A cable trough runs along the outside of a raised runway, on eight brackets. Each bracket is an upright leg and a level arm; this is the arm.

- Datum: the point where the axes of leg and arm cross. x points away from the runway, z up.
- The leg is a 25 mm square steel bar below the datum. Its top is cut at 45 degrees through the datum, and the arm is welded to that cut. The runway's wall is at x = -12.5.
- The trough's 2 mm floor rests at z = 12.5. Two M6 × 12 screws come down through it at x = 132.5 and 222.5, y = 0. There is no access for nuts.
- Load: 300 N from trough, chain and cables, plus 1 kN from a fitter leaning on it, both at x = 177.5.
- Damp, dusty hall; forty arms a year.

With no access for nuts, the arm itself has to hold the screws. A thin tube wall would give an M6 thread only a couple of turns, so the arm is solid 25 mm square S235 bar, the same section as the leg.

The M6 holes are 14 mm deep. The screws reach 10 mm in, and 11 mm of metal stays below.

At the leg's face the full load bends the arm by 1,300 × 165 = 215 N m. The section modulus is 25³/6 = 2,604 mm³, so the stress is 82 N/mm², about a third of yield.

One end is sawn at 45 degrees to match the leg, with the longer edge on top. The other is square, 245 mm from the datum, 22.5 mm past the outer screw. The holes are drilled and tapped in a jig, and the threads are masked for painting.

CAD program (CadQuery, mm):

```python
"""Bracket arm. The origin is the datum, but here z points away from the runway and x up."""

import cadquery as cq

SPAN = 9300  # runway centres
BEAM = (200, 300, 5, 12)  # columns and runways
BRACKET = (25, 25)  # solid, so that the trough is screwed to it
TROUGH_X = SPAN / 2 + 290
TROUGH_BOLTS = 90
BRACKET_ARM = 245
SIDES = (1, -1)

BRACKET_X = (SPAN + BEAM[0] + BRACKET[0]) / 2
ARM_HOLES, ARM_TAP = [TROUGH_X - BRACKET_X + s * TROUGH_BOLTS / 2 for s in SIDES], 14

w, h = BRACKET

# side profile, with the 45 degree mitre crossing the axis at the origin
arm = (
    cq.Workplane("XZ")
    .polyline([(-w / 2, w / 2), (w / 2, -w / 2), (w / 2, BRACKET_ARM), (-w / 2, BRACKET_ARM)])
    .close()
    .extrude(h / 2, both=True)
)

arm = (
    arm.copyWorkplane(cq.Workplane("YZ", origin=(w / 2, 0, 0)))
    .pushPoints([(0, z) for z in ARM_HOLES])
    .circle(6 / 2)  # M6
    .cutBlind(-ARM_TAP)
)

result = arm
```
